This housing closes the back of a servo motor, supports the rotor's tail and surrounds the holding brake. Stations in mm from the frame's rear face, positive away from the output. Angles run counter-clockwise from the right, seen from behind the motor.

- Frame: 130 square with corner flutes 24 deep; bore 122.4; four M5 threads on 133 at 30°, 120°, 210° and 300°.
- Bearing 20 x 47 x 14 from -2, then a wave spring 2.2 high and a 0.5 shim, pushing with 90 N.
- Brake: 92 across, 37 long, 10 N m; face at 19; three M5 screws on 80 at 30°, 150° and 270°.
- Earth screw M5, 51.5 above the axis, at 19.
- A socket, 23 x 9, reaches from the winding to station 11, at 51.2 radius and 60°.
- Rear cover: rim at 63, with a gasket squeezed to 1.6 under it; four M4 screws on 133 at 60°, 150°, 240° and 330°, each through an 8 mm stub that reaches down to 60.
- IP65; 2,000 yearly.

A deep, thin shell with bosses and a window suits pressure die casting, so I choose A380 with 0.6 mm of stock on machined faces. Draft is 0.7° outside and 1° inside.

The wall follows the fluted section; draft thins it from 4.8 at the floor to 3.0 at the rim. A 3.6 mm floor carries a 55 mm bearing hub, stiffened by ribs 11 high. Three of the ribs' six arms run to the brake's bosses and one to the earth boss; these and the hub are turned to one face at 19. The bearing bore goes on to 14.7, which holds the wave spring and shim.

The M5 screws sit down tunnels in the lobes, on lugs 10 thick, so short screws reach the frame. The other four lobes take the M4 threads, with shallow seats where the cover's stubs bottom. The socket's window leaves 0.8 all round and flares toward the winding, from where the socket comes. The spigot is 0.05 under the frame's bore and carries an O-ring groove.

CAD program (CadQuery, mm):

```python
"""Rear shield."""

import math
import cadquery as cq

REAR_AT = 298
COVER_AT = 361
LEAD = 0.5  # lead-in chamfer
NOOK = -0.4  # radius in a turned corner
ROOT = -0.8  # radius at a loaded shoulder
SHIELD_SLIP = 0.05  # off a shield's spigot, since shrinking pulls the frame's ends out of round
PITCH = {3: 0.5, 4: 0.7, 5: 0.8, 6: 1, 8: 1.25, 10: 1.5}
TAP_DRILL = {3: 2.5, 4: 3.3, 5: 4.2, 6: 5, 8: 6.8, 10: 8.5}
CLEAR = {3: 3.4, 4: 4.5, 5: 5.5, 8: 9}
DRILL_ANGLE = 140
COVER_GAP = 1.6
CORD_GROOVE_W = 2
CORD_GROOVE_DEPTH = 1.15
CORD_LAND = 1.5  # from a joint face to the groove
B6204 = (20, 47, 14)
SPRING_SHIM = (37, 47, 0.5)
WAVE_SPRING = (39.2, 46.6, 2.2)  # at its working height; 3.9 when free
DIAGONALS = [45, 135, 225, 315]
BOLT_SINK_D = 9
MOTOR = 130
FLUTE_AT, FLUTE_R, FLUTE_EDGE_R = 41, 15, 4
TIE_ANGLES = [a + side * 15 for a in DIAGONALS for side in (-1, 1)]
REAR_PCD, REAR_TIE_ANGLES, COVER_SCREW_ANGLES = 133, TIE_ANGLES[0::2], TIE_ANGLES[1::2]
BRAKE_THREAD_L = 10
LUG_T = 10
REAR_L = COVER_AT - COVER_GAP - REAR_AT
REAR_SPIGOT_D = 122.4
SHIELD_SPIGOT_L = 5.5
STOCK = 0.6
DRAFT = 0.7
PIN_DRAFT = 0.6
ROOM_DRAFT = 1
RIB_DRAFT = 3
RIB_T, CAST_R, SHELL_WALL, LOBE_R, LOBE_CORE_D = 3, 1.5, 3.8, 7.5, 6.5
BOSS_D = 10
REAR_FLOOR, REAR_POCKET_D, REAR_HUB_D, REAR_HUB_AT, REAR_SHAFT_HOLE = 3, 116, 55, -2, 38
REAR_RIB_ANGLES, REAR_RIB_H, BRAKE_FACE_AT, BRAKE_FACE_D = [30, 90, 150, 210, 270, 330], 11, 19, 114
EARTH_R, SOCKET_ROOM, SOCKET_ROOM_DRAFT = 51.5, 0.8, 8  # the stator's socket stands through a window in the floor
STUB_D = 8
STUB_H = 3
STUB_PLAY = 0.2
STATOR_PLUG, STATOR_PLUG_R, STATOR_PLUG_ANGLE = (23, 9, 22, 10, 32), 51.2, 60
BRAKE_PCD = 80
BRAKE_ANGLES = REAR_RIB_ANGLES[0::2]
WAVE_SEAT = REAR_HUB_AT + B6204[2] + WAVE_SPRING[2] + SPRING_SHIM[2]
REAR_SPIGOT = [(REAR_SPIGOT_D - SHIELD_SLIP, -SHIELD_SPIGOT_L, LEAD), (REAR_SPIGOT_D - SHIELD_SLIP, 0, NOOK)]
REAR_INSIDE = [(B6204[1], REAR_HUB_AT, LEAD), (B6204[1], WAVE_SEAT, -0.2), (REAR_SHAFT_HOLE, WAVE_SEAT), (REAR_SHAFT_HOLE, BRAKE_FACE_AT)]
REAR_GROOVE = (REAR_SPIGOT_D - 2 * CORD_GROOVE_DEPTH, -CORD_LAND - CORD_GROOVE_W, CORD_GROOVE_W)


def tan(degrees):
    return math.tan(math.radians(degrees))


def polar(radius, angle):
    return radius * math.cos(math.radians(angle)), radius * math.sin(math.radians(angle))


def bolt_circle(diameter, angles):
    """Places on a circle."""
    return [polar(diameter / 2, a) for a in angles]


def half_section(outside, inside=None):
    """The section of a turned piece; without an inside it is solid."""
    points = outside + (inside or [(0, outside[0][1]), (0, outside[-1][1])])[::-1]
    outline = [(d / 2, z) for d, z, *_ in points]
    section = cq.Sketch().polygon(outline + outline[:1])
    for d, z, edge in (p for p in points if len(p) == 3):
        corner = section.reset().vertices(cq.selectors.NearestToPointSelector((d / 2, z, 0)))
        section = corner.chamfer(edge) if edge > 0 else corner.fillet(-edge)
    return section.reset()


def turned(outside, inside=None):
    return cq.Workplane("XZ").placeSketch(half_section(outside, inside)).revolve(360, (0, 0, 0), (0, 1, 0))


def groove_ring(groove, deeper=3):
    d, z, width = groove
    return turned([(d + deeper, z), (d + deeper, z + width)], [(d, z), (d, z + width)])


def blind_hole(d, depth, drill, drill_depth):
    """A tapped hole that ends in its drill's point, down from z = 0."""
    steps = [(drill, -drill_depth), (drill, -depth), (d, -depth), (d, 0)]
    return turned(steps, [(0, -drill_depth - drill / 2 / tan(DRILL_ANGLE / 2)), (0, 0)])


def drilled_for(thread, depth):
    return depth + 3 * PITCH[thread]


def tapped_hole(thread, depth):
    return blind_hole(thread, depth, TAP_DRILL[thread], drilled_for(thread, depth))


def fluted(inset=0):
    """The motor's section: a square whose corners are fluted to let the mounting screws in."""
    half, flute = MOTOR / 2 - inset, FLUTE_AT - inset
    outline = [
        (half, -flute), (half, flute), (flute, flute),
        (flute, half), (-flute, half), (-flute, flute),
        (-half, flute), (-half, -flute), (-flute, -flute),
        (-flute, -half), (flute, -half), (flute, -flute),
        (half, -flute),
    ]
    return (
        cq.Sketch()
        .polygon(outline)
        .vertices("not (>X or <X or >Y or <Y)")
        .fillet(FLUTE_R + inset)
        .reset()
        .vertices(">X or <X or >Y or <Y")
        .fillet(FLUTE_EDGE_R - inset)
        .reset()
    )


def chamber():
    """The room in rear shield and cover: an even wall, and a boss in each of the eight lobes."""
    lobes = [cq.Location(cq.Vector(*polar(REAR_PCD / 2, a), 0), cq.Vector(0, 0, 1), a) for a in TIE_ANGLES]
    return (
        fluted(SHELL_WALL)
        .push(lobes)
        .circle(LOBE_R, mode="s")
        .reset()
        .vertices()
        .fillet(2 * CAST_R)
        .reset()
    )


def chamber_core(depth):
    return (
        cq.Workplane("XY")
        .placeSketch(chamber())
        .extrude(depth, taper=ROOM_DRAFT)
        .faces(">Z")
        .edges()
        .fillet(CAST_R)
    )


def core_pin(d, length, tip_d=0, lug=LUG_T + STOCK):
    """A tapered pin of the die, down from z = 0; its tip goes on through a lug."""
    taper = 2 * tan(PIN_DRAFT)
    tip = [(tip_d, -length - lug), (tip_d + taper * lug, -length)] if tip_d else []
    return turned(tip + [(d, -length), (d + taper * length, 0)])


def cut_at(body, tool, places, z):
    for x, y in places:
        body = body.cut(tool.translate((x, y, z)))
    return body


REAR_BOSSES = bolt_circle(BRAKE_PCD, BRAKE_ANGLES) + [(0, EARTH_R)]


def socket_window():
    """Widest toward the stator, from where the socket comes."""
    length, width = (size + 2 * SOCKET_ROOM for size in STATOR_PLUG[:2])
    flare = (REAR_FLOOR + STOCK) * tan(SOCKET_ROOM_DRAFT)
    outline = (
        cq.Sketch()
        .rect(length + 2 * flare, width + 2 * flare)
        .vertices()
        .fillet(width / 3 + flare)
        .reset()
    )
    return (
        cq.Workplane("XY")
        .placeSketch(outline)
        .extrude(REAR_FLOOR + STOCK, taper=SOCKET_ROOM_DRAFT)
        .rotate((0, 0, 0), (0, 0, 1), STATOR_PLUG_ANGLE + 90)
        .translate((*polar(STATOR_PLUG_R, STATOR_PLUG_ANGLE), -STOCK))
    )


def rear_shield_casting():
    """As it leaves the die, which parts on the face toward the frame."""
    low, top, seat, hub_low = -SHIELD_SPIGOT_L - STOCK, REAR_L + STOCK, BRAKE_FACE_AT + STOCK, REAR_HUB_AT - STOCK
    core = chamber_core(top - REAR_FLOOR).rotate((0, 0, 0), (1, 0, 0), 180).translate((0, 0, top))
    spigot = turned(
        [(REAR_SPIGOT_D + 2 * STOCK, low), (REAR_SPIGOT_D + 3 * STOCK, -STOCK)],
        [(REAR_POCKET_D + STOCK, low), (REAR_POCKET_D, -STOCK)],
    )
    hub = turned([(REAR_HUB_D - 0.4, hub_low), (REAR_HUB_D, -STOCK), (REAR_HUB_D - 1.5, seat)])
    casting = (
        cq.Workplane("XY", origin=(0, 0, -STOCK))
        .placeSketch(fluted())
        .extrude(top + STOCK, taper=DRAFT)
        .cut(core)
        .union(spigot)
        .union(hub)
        .cut(socket_window())
    )

    rib = (
        cq.Workplane("XY", origin=(0, 0, REAR_FLOOR))
        .rect(MOTOR - SHELL_WALL, RIB_T + 0.5)
        .extrude(REAR_RIB_H, taper=RIB_DRAFT)
    )
    for angle in REAR_RIB_ANGLES[:3]:
        casting = casting.union(rib.rotate((0, 0, 0), (0, 0, 1), angle))

    boss = turned([(BOSS_D + 1.2, REAR_FLOOR), (BOSS_D, seat)])
    for x, y in REAR_BOSSES:
        casting = casting.union(boss.translate((x, y, 0)))
    casting = cut_at(casting, core_pin(TAP_DRILL[5] - 1, seat + STOCK), REAR_BOSSES, seat)

    tie_pin = core_pin(BOLT_SINK_D, top - LUG_T, CLEAR[5] - 1)
    casting = cut_at(casting, tie_pin, bolt_circle(REAR_PCD, REAR_TIE_ANGLES), top)
    lobe_pin = core_pin(LOBE_CORE_D, top - LUG_T, TAP_DRILL[4] - 0.6).rotate((0, 0, 0), (1, 0, 0), 180)
    casting = cut_at(casting, lobe_pin, bolt_circle(REAR_PCD, COVER_SCREW_ANGLES), -STOCK)

    cored = [(B6204[1] - 1.5 * STOCK, hub_low), (B6204[1] - 3.5 * STOCK, WAVE_SEAT - STOCK, ROOT), (REAR_SHAFT_HOLE - 2 * STOCK, WAVE_SEAT - STOCK), (REAR_SHAFT_HOLE - 3 * STOCK, seat)]
    return casting.cut(turned(cored))


finished = [(REAR_HUB_D + 4, REAR_HUB_AT), (REAR_HUB_D + 4, -SHIELD_SPIGOT_L)] + REAR_SPIGOT + [(2 * MOTOR, 0), (2 * MOTOR, REAR_L)]
shield = (
    rear_shield_casting()
    .intersect(turned(finished, REAR_INSIDE + [(BRAKE_FACE_D, BRAKE_FACE_AT), (BRAKE_FACE_D, REAR_L)]))
    .cut(groove_ring(REAR_GROOVE))
)
shield = (
    shield.copyWorkplane(cq.Workplane("XY", origin=(0, 0, LUG_T)))
    .pushPoints(bolt_circle(REAR_PCD, REAR_TIE_ANGLES))
    .hole(CLEAR[5], LUG_T)
)
cover_screws = bolt_circle(REAR_PCD, COVER_SCREW_ANGLES)
shield = (
    shield.copyWorkplane(cq.Workplane("XY", origin=(0, 0, REAR_L)))
    .pushPoints(cover_screws)
    .cboreHole(4, STUB_D + STUB_PLAY, STUB_H - COVER_GAP, LUG_T)  # M4
    .pushPoints(cover_screws)
    .cskHole(4, STUB_D + STUB_PLAY + 0.6, 90, LUG_T)
)
shield = cut_at(shield, tapped_hole(5, BRAKE_THREAD_L), REAR_BOSSES, BRAKE_FACE_AT)

result = shield
```
